Rear legs of a small solar walker get their drive from the middle axle through this gear, which a child pushes into the body's flank from outside, 100,000 times a year. With distances in mm from the flank, its bearing runs 9.1 inward, 4.44 wide at the flank and 4.25 at the inner end; a loose ring with a 4.1 bore, ribbed to 3.9, waits from 9.4 to 14.4 inside, and a fixed spigot blocks the way at 12.85. The two 8-tooth pinions, module 0.9, 20°, shifted by +0.1, lie 8.75 to each side and 6 below, with teeth from 2.5 outside, and feet sweep past from 6.2. Each mesh carries up to 1.7 N at stall.

Gear and axle can be one piece, since the bearing is open from outside and the ring locks it from within. I mould both in ABS.

Fifteen teeth, shifted by +0.15, fill the 10.6 mm centres. The rim is 2.4 thick, from 2.5 to 4.9 outside the flank. The two meshes can pull with up to 3.4 N together at 3.7 from the flank, and the 9.1 bearing is long enough to keep the gear from tilting much.

The shank follows the bearing's taper, 4.2 at the flank and 4.0 at the ring, with about 0.24 of play all along. Its last 3.3 mm is straight, so the ring's ribs grip evenly, and it stops 0.15 short of the spigot. A 2.2 core hole runs up the shank to keep its wall between 0.9 and 1.3 mm, and a 5.3 collar stands 0.3 off the flank.

The part in CadQuery (millimetres):

```python
"""Idler gear, drawn from its inner face, which lies 2.5 outside the flank; Z points outward.

FLANK, HUB_START, GEAR_START and the shank's and bearing's ends count from the seam in the body's middle, 11.5 inside the flank.
"""

import math
import cadquery as cq

WALL = 1.3
DRAFT = 1
CORE_DRAFT = 0.6  # on ribs, posts and hubs
LEAD_IN = 0.3
END_PLAY = 0.15
FLANK = 11.5  # half the width
HUB_START = FLANK + 0.3
PRESSURE_ANGLE = 20
SIDE_GEAR = (0.9, 15, 0.15, 0.14, 1.0, 1.25)
GEAR_START, GEAR_T, GEAR_DISH_D, GEAR_DISH, GEAR_BOSS_D = 14, 2.4, 9.2, 0.8, 5
SHANK_D = 4
SHANK_END = -1.2
SHANK_CORE = 2.2
IDLER_BEARING_END = 2.4


def toward(point, distance, angle):
    return point[0] + distance * math.cos(math.radians(angle)), point[1] + distance * math.sin(math.radians(angle))


def slope(degrees):
    return math.tan(math.radians(degrees))


RING_END = IDLER_BEARING_END - 2 * END_PLAY


def half_tooth(gear, radius):
    """Half the angle that a tooth takes up at this radius, in degrees."""
    module, teeth, shift, thinning = gear[:4]
    pitch = module * teeth / 2
    base = pitch * math.cos(math.radians(PRESSURE_ANGLE))
    thickness = module * (math.pi / 2 + 2 * shift * slope(PRESSURE_ANGLE)) - thinning
    roll = math.acos(min(base / radius, 1))
    return math.degrees(thickness / (2 * pitch) + slope(PRESSURE_ANGLE) - math.radians(PRESSURE_ANGLE) - math.tan(roll) + roll)


def gear_outline(gear):
    """A spur gear with one tooth on +X."""
    module, teeth, shift, _, addendum, dedendum = gear
    pitch = module * teeth / 2
    tip, root = pitch + module * (addendum + shift), pitch - module * (dedendum - shift)
    foot = max(root, pitch * math.cos(math.radians(PRESSURE_ANGLE)))
    radii = (root, foot, (2 * foot + tip) / 3, tip)
    outline = cq.Workplane("XY")
    for tooth in range(teeth):
        middle = 360 * tooth / teeth
        up, down = ([toward((0, 0), r, middle + side * half_tooth(gear, r)) for r in radii] for side in (-1, 1))
        outline = outline.lineTo(*up[0]) if tooth else outline.moveTo(*up[0])
        if foot > root:
            outline = outline.lineTo(*up[1])
        outline = outline.threePointArc(up[2], up[3]).lineTo(*down[3]).threePointArc(down[2], down[1])
        if foot > root:
            outline = outline.lineTo(*down[0])
    return outline.close()


def turned(points):
    """A ring about Z from its (radius, z) profile."""
    return cq.Workplane("XZ").polyline(points).close().revolve(360, (0, 0), (0, 1))


end, seat = SHANK_END - GEAR_START, RING_END - GEAR_START
collar_start = HUB_START - GEAR_START
collar_d = SHANK_D + WALL

# The shank with its lead-in, drafted part, collar and core hole
shank = turned([
    (SHANK_CORE / 2, end),
    (SHANK_D / 2 - LEAD_IN, end),
    (SHANK_D / 2, end + LEAD_IN),
    (SHANK_D / 2, seat),
    (SHANK_D / 2 + (collar_start - seat) * slope(CORE_DRAFT), collar_start),
    (collar_d / 2 - 0.05, collar_start),
    (collar_d / 2, 0),
    (SHANK_CORE / 2 + end * slope(DRAFT), 0),
])

# The dish around the boss
dish = turned([
    (GEAR_BOSS_D / 2, GEAR_T - GEAR_DISH),
    (GEAR_DISH_D / 2 - 0.2, GEAR_T - GEAR_DISH),
    (GEAR_DISH_D / 2, GEAR_T),
    (GEAR_BOSS_D / 2 - 0.5, GEAR_T),
])

result = gear_outline(SIDE_GEAR).extrude(GEAR_T).cut(dish).union(shank)
```
